Two of these uprights, left and right, support the front of the sloping rails that carry a robot arm in a welded steel cart frame.

- Stands on a sill and ends under a rail, both of 40 mm square steel tube, and is welded to them. Heights count from the sill's top.
- The rail's underside is 505.6 mm up at the post's middle and rises 20° toward the rear.
- Side panel screws, M5, cross the post from flank to flank at 265 and 455 mm, each inside a 12 mm steel sleeve that is welded in.
- Front panel studs are held by M4 screws in the inner flank at 95 and 395 mm.
- Load: about 500 N downward with the arm stretched out.
- Indoors, wiped with disinfectant.
- 100 a year; one piece should serve both sides.

Square tube of 40 × 40 × 4 mm in S235 matches sill and rail, so the weld faces line up. Its section is about 550 mm², so 500 N gives only 0.9 MPa. Strength doesn't set the wall; the screws do. In 4 mm of steel an M4 thread has 4 / 0.7 = 5.7 turns, enough without nuts inside a closed tube.

The lower end is sawn square and the upper end at 20°, to lie flat under the rail. Two 12 mm holes run through both walls for the sleeves, which keep the panel screws from crushing the tube. The M4 holes are tapped in both flanks, though each post uses only one side. Two spare threads in each post cost less than keeping left and right posts apart.

Bare S235 would rust under disinfectant, so the frame is painted after welding, with the M4 threads plugged.

The model, in build123d:

```python
"""Front post. z counts from the ground under the cart: the sill's top, where the post stands, is at z = 205. x points to the rear."""

import math
from typing import NamedTuple
from build123d import *

TILT = 20  # of the sloping rail, and of the arm that stands square to it
TUBE, TUBE_WALL, TUBE_RADIUS = 40, 4, 6
CRUSH_SLEEVES = {5: 12, 10: 18}  # thread: outside diameter; welded in where a screw passes through a tube
LADDER_Y = 222  # the two side frames
FRONT_POST_X = 170
MID_POST_X = 440
REAR_POST_X = 740
RAIL_Z = 960
FLOOR_Z = 155
FLOOR_THICK = 10
FLOOR_TOP = FLOOR_Z + FLOOR_THICK
ARM_PLATE = (240, 2 * LADDER_Y + TUBE, 20)
PAD_PLACES = ((FRONT_POST_X, 470), (FRONT_POST_X, 660), (MID_POST_X, 880), (REAR_POST_X, 570), (REAR_POST_X, 880))
RIB_STUDS = (300, 600)
SHOULDER = (139, 0, 1125)
SHOULDER_HEIGHT = 340
HIGH = (Align.CENTER, Align.CENTER, Align.MAX)
PITCH = {2: 0.4, 2.5: 0.45, 3: 0.5, 4: 0.7, 5: 0.8, 6: 1, 8: 1.25, 10: 1.5, 12: 1.75}


def sin(degrees):
    return math.sin(math.radians(degrees))


def cos(degrees):
    return math.cos(math.radians(degrees))


def tan(degrees):
    return math.tan(math.radians(degrees))


def facing(at, way):
    """A place for a hole or screw: on a face, with z out of it."""
    return Plane(at, z_dir=way).location


class Bore(NamedTuple):
    """One line of a piece's hole table."""
    place: Location
    d: float
    depth: float
    kind: str  # drill, flat, ream, bore, sink or tap


def drill(piece, places, d, depth, kind="drill"):
    with Locations(*places):
        if kind == "sink":
            Cone(d / 2 - depth, d / 2, depth, align=HIGH, mode=Mode.SUBTRACT)
        else:
            Cylinder(d / 2, depth, align=HIGH, mode=Mode.SUBTRACT)
    piece.holes = [*getattr(piece, "holes", []), *(Bore(place, d, depth, kind) for place in places)]


def tap(piece, places, m, depth, blind=False):
    drill(piece, places, round(m - PITCH[m] + 0.001, 2 if m < 3 else 1), depth + 2 * PITCH[m] * blind)
    drill(piece, places, m, depth, "tap")


def drilled(piece):
    """The piece with its hole table."""
    piece.part.holes = piece.holes
    return piece.part


def tube_section(plane):
    with BuildSketch(plane) as section:
        RectangleRounded(TUBE, TUBE, TUBE_RADIUS)
        RectangleRounded(TUBE - 2 * TUBE_WALL, TUBE - 2 * TUBE_WALL, TUBE_RADIUS - TUBE_WALL, mode=Mode.SUBTRACT)
    return section.sketch


def front_post_top():
    x, _, z = (SLOPE * Pos(Z=-TUBE / 2)).position
    return z + (FRONT_POST_X - x) * tan(TILT)


def post_holes(heights):
    """In both flanks, so that left and right posts are one piece."""
    return [facing((0, side * TUBE / 2, z), (0, side, 0)) for z in heights for side in (-1, 1)]


def pad_holes(x, side=-1):
    return [facing((0, side * TUBE / 2, z), (0, side, 0)) for at, z in PAD_PLACES if at == x]


FOOT = Pos(SHOULDER) * Rot(Y=-TILT) * Pos(Z=-SHOULDER_HEIGHT)
SLOPE = FOOT * Pos(Z=-ARM_PLATE[2] - TUBE / 2)

with BuildPart() as post:
    extrude(tube_section(Plane.XY.offset(FLOOR_TOP + TUBE)), amount=RAIL_Z)
    split(bisect_by=Plane((0, 0, front_post_top()), z_dir=(sin(TILT), 0, -cos(TILT))))
    drill(post, pad_holes(FRONT_POST_X), CRUSH_SLEEVES[5], TUBE)
    tap(post, post_holes(RIB_STUDS), 4, TUBE_WALL)

result = drilled(post)
```
